- Closes the rear end of a robot's hollow base and carries the connections listed below.
- Datum: middle of the base's sole, seen from behind; x to the right, z up.
- Base end face: opening x ±53, z 16 to 142.5. M4 threads at x ±55, z 8 and 148. The face is at least ±64 wide up to z 53, ±74 at 61 and ±72 at its top, 158.5. The sole stands on a pedestal.
- Cable gland M32 at (0, 40), holding six 7 mm cables.
- Three M12 air fittings at x -38, z 28, 48 and 68.
- Upright 25-way D-sub socket at (39, 50), with a 44.3 x 13 opening. Its jack posts are 47 apart; their 6.5 mm threads also pass a 1 mm flange and a 2.4 mm nut.
- Dry indoor air; cables are tugged by hand.
- 1,200 a year.

The plate has to cover the opening and hold five fittings in one plane, so a flat blank does it. I cut it by laser from DC01 sheet and zinc plate it; that needs no die at 1,200 a year.

The jack posts set the thickness: 6.5 - 1 - 2.4 leaves 3.1 mm at most. I take 2.28 mm.

The outline follows the base's end face but starts 1 mm above the sole, so that the plate never touches the pedestal. It stays 0.5 mm inside the upper flanks and 1 mm below the top.

Gland and air fittings get 0.5 mm of play on their threads, and the edge screws 4.5 mm holes. Between the D-sub opening and each jack-post hole only about 0.9 mm of metal remains, so those two 3.1 mm holes are drilled in a jig after cutting.

CAD program (CadQuery, mm):

```python
"""Rear plate, drawn flat from the brief's datum: x to the right, y up (the brief's z) and z out of the base. AIR_Y and DSUB_Y count to the left."""

import cadquery as cq

CLEAR = {3: 3.4, 4: 4.5, 5: 5.5, 6: 6.6, 10: 11}
TOP, TOP_HALF = 158.5, 72
FLANK_HALF, CREASE = 74, 61
WAIST_HALF, WAIST = 64, 53
PLATE_Y, PLATE_Z = 55, (8, 148)
PLATE_T = 2.28
GLAND_Z = 40
AIR_Y, AIR_Z = 38, (68, 48, 28)
DSUB_Y, DSUB_Z = -39, 50
GLAND_THREAD = 32
AIR_THREAD = 12
# 25-way shell, IEC 60807-3, mounted from the front
DSUB_CUTOUT = (44.3, 13)
DSUB_FLANK = 10
DSUB_CORNER = 2
DSUB_PITCH = 47
DSUB_HOLE = 3.1


def both_sides(half):
    return half + [(-u, v) for u, v in reversed(half)]


BASE_PLATE_SPOTS = [(s * PLATE_Y, z) for s in (-1, 1) for z in PLATE_Z]


def end_plate_blank():
    """The plate's blank, with the edge screws' holes."""
    outline = both_sides([(WAIST_HALF, 1), (WAIST_HALF, WAIST), (FLANK_HALF - 0.5, CREASE), (TOP_HALF - 0.5, TOP - 1)])
    return (
        cq.Workplane("XY")
        .polyline(outline)
        .close()
        .extrude(PLATE_T)
        .edges("|Z")
        .fillet(2)
        .faces(">Z")
        .workplane(origin=(0, 0, 0))
        .pushPoints(BASE_PLATE_SPOTS)
        .hole(CLEAR[4])
    )


def d_shape(length, width):
    """A D-sub's outline, long side along x."""
    return cq.Sketch().trapezoid(length, width, 90 - DSUB_FLANK).vertices().fillet(DSUB_CORNER)


REAR_AIR = [(-AIR_Y, z) for z in AIR_Z]
REAR_JACKS = [(-DSUB_Y, DSUB_Z + s * DSUB_PITCH / 2) for s in (-1, 1)]

dsub_cutout = (
    cq.Workplane(cq.Plane(origin=(-DSUB_Y, DSUB_Z, 0), xDir=(0, 1, 0), normal=(0, 0, 1)))
    .placeSketch(d_shape(*DSUB_CUTOUT))
    .extrude(PLATE_T)
)

plate = (
    end_plate_blank()
    .faces(">Z")
    .workplane(origin=(0, 0, 0))
    .pushPoints([(0, GLAND_Z)])
    .hole(GLAND_THREAD + 0.5)
    .pushPoints(REAR_AIR)
    .hole(AIR_THREAD + 0.5)
    .pushPoints(REAR_JACKS)
    .hole(DSUB_HOLE)
    .cut(dsub_cutout)
)

result = plate
```
